Technicians must reach the fuses, a circuit board and a router under the bonnet of an outdoor patrol robot without lifting off its roof; this is the lid. The bonnet is a flat plastic face that slopes down to the nose by 7.8 degrees. With x measured level and aft from the robot's middle, the units fill x -70 to 62, up to 74 mm to each side. The flat face is about 260 mm wide at x -235 and 205 mm at x 100, and it is free from x -250 to 120. A frame bonded under the bonnet will be made to suit the lid. It needs 18 mm inside the lid's edge for an 8 mm foam seal and its ledge, and it offers M4 threads on firm pads. The lid lies flush and keeps rain out; 60 are needed a year.

A flat lid on a flat face needs no forming. I cut it from 1.5 mm aluminium 5052 and powder coat it.

The rear width follows from the access. At x 62 the opening must be 148 mm wide inside the frame, and 18 mm on each side brings the lid there to about 184. Like the bonnet, the lid tapers: 244 mm wide in front, 176 behind and 338 long on the slope, with 10 mm corners.

Foam pushes a thin lid up between its screws, so I use eight M4 screws, one at each corner and one in the middle of each edge, 13 mm in. The longest span is then about 157 mm. The screws pull the lid down on the frame's pads, so the pads set the foam's squeeze, and not the technician's wrist. The foam runs outside the screws, so rain could pass through their 4.5 mm holes: each screw gets an EPDM sealing washer under its head. Screws are slower than latches, but they leave nothing to pry open.

The part in build123d (millimetres):

```python
"""Hatch."""

from functools import cache
from math import cos, radians
from build123d import *

CLEAR = {3: 3.4, 4: 4.5, 5: 5.5, 6: 6.6, 8: 9}  # clearance holes, ISO 273
MAX = (Align.CENTER, Align.CENTER, Align.MAX)
HATCH_X = (-235, 100)
HATCH_HALF = (122, 88)
HATCH_R = 10
HATCH_T = 1.5
HATCH_SCREW_IN = 13
ROOF_SLOPES = [23.4, 23.4, 14.8, 23.4, 23.4, 7.8]


def bore(places, d, depth, mouth=0.0):
    """Holes that go down from each place; mouth is the diameter of a 90 degree countersink."""
    with Locations(*places):
        Cylinder(d / 2, depth, align=MAX, mode=Mode.SUBTRACT)
        if mouth:
            Cone(d / 2, mouth / 2, (mouth - d) / 2, align=MAX, mode=Mode.SUBTRACT)


HATCH_L = (HATCH_X[1] - HATCH_X[0]) / cos(radians(ROOF_SLOPES[5]))


def hatch_outline(grow=0.0, length=HATCH_L):
    """The hatch on the bonnet's slope, drawn about its own middle: x across the robot, y aft."""
    with BuildSketch() as outline:
        Polygon((-HATCH_HALF[0], -length / 2), (HATCH_HALF[0], -length / 2), (HATCH_HALF[1], length / 2), (-HATCH_HALF[1], length / 2), align=None)
        if grow:
            offset(amount=grow, kind=Kind.INTERSECTION)
        fillet(outline.vertices(), max(HATCH_R + grow, 3))
    return outline.sketch


def hatch_screws():
    """At the corners, and in the middle of each edge."""
    half = lambda y: sum(HATCH_HALF) / 2 + (HATCH_HALF[1] - HATCH_HALF[0]) * y / HATCH_L - HATCH_SCREW_IN
    end = HATCH_L / 2 - HATCH_SCREW_IN
    return [(i * half(k * end), k * end) for i in (-1, 0, 1) for k in (-1, 0, 1) if i or k]


@cache
def make_hatch():
    """Lies flush in the bonnet, over the fuses, the power board, the router and the plugs of the roof's leads."""
    with BuildPart() as lid:
        extrude(hatch_outline(), HATCH_T)
        bore([(*p, HATCH_T) for p in hatch_screws()], CLEAR[4], HATCH_T)
    return lid.part


result = make_hatch()
```
